Each foot of a gliding toy robot has driven wheels at the heel. Something must carry the toe, and that is this roller's job.

- It turns on a fixed steel pin of 2 mm, greased with silicone, which doesn't attack ABS; the pin's axis is 3.5 mm above the floor.
- Bosses and a collar on the pin leave a space 7.0 mm wide for it.
- It carries about 1.2 N and rolls at 0.11 m/s, forward and back.
- It should roll easily, yet resist being pushed sideways over the floor. While one foot steps, that resistance keeps the toy from slewing round.
- Floors are dry and hard, with some dust.
- 400,000 a year, two in each toy.

The roller wants low friction on its pin and high friction on the floor. Acetal would be the usual choice for a small roller, but it is slippery on both. ABS grips the floor better sideways, and the greased pin makes up for it in the bore. How much it resists slewing is to be tested.

The pin's height sets the diameter at 7 mm. The roller is 6.6 mm wide, which leaves 0.2 mm at each end. The bore is 2.15 mm in the middle and opens slightly toward both ends, with a chamfer at each.

The outside falls away by 0.6 degrees from the middle both ways, so the mould can part there. Either end can go first onto the pin. Fourteen shallow grooves, about 0.35 mm deep, run along the surface.

The part in FreeCAD (millimetres):

```python
"""Idler roller. Origin: its middle, on the pin's axis, which is z here and lies level in the toy."""

import math
import FreeCAD as App
import Part
from FreeCAD import Vector

RIB_DRAFT = 0.6
LEAD_IN = 0.3


def tan(degrees):
    return math.tan(math.radians(degrees))


def peg(at, d, w0, w1, draft=RIB_DRAFT):
    """A round boss or hole, d across at w0; it narrows toward w1 by the draft, or widens if that is negative."""
    high = abs(w1 - w0)
    return Part.makeCone(d / 2, d / 2 - high * tan(draft), high, Vector(*at, w0), Vector(0, 0, w1 - w0))


def mouth(at, d, w, into, wide=LEAD_IN):
    """The chamfer that leads into a hole, which starts at w and runs the way into (1 or -1)."""
    return peg(at, d + 2 * wide + 0.2, w - into * 0.1, w + into * (wide + 0.2), 45)


BORE = 2.1
ROLLER_D = 7
ROLLER_WIDE = 6.6


def make_idler_roller():  # its grip across the floor keeps the robot from slewing while one shoe steps
    end = ROLLER_WIDE / 2
    half = peg((0, 0), ROLLER_D, 0, end)
    groove = peg((ROLLER_D / 2 + 0.1, 0), 0.9, 0, end, -RIB_DRAFT)
    grooves = [groove.rotated(Vector(0, 0, 0), Vector(0, 0, 1), 90 + 180 / 14 + i * 360 / 14) for i in range(14)]
    half = half.cut(grooves)
    half = half.cut(peg((0, 0), BORE + 0.05, 0, end, -RIB_DRAFT))
    half = half.cut(mouth((0, 0), BORE + 0.05, end, -1))
    return half.fuse(half.mirror(Vector(0, 0, 0), Vector(0, 0, 1))).removeSplitter()


result = make_idler_roller()
Part.show(result)
```
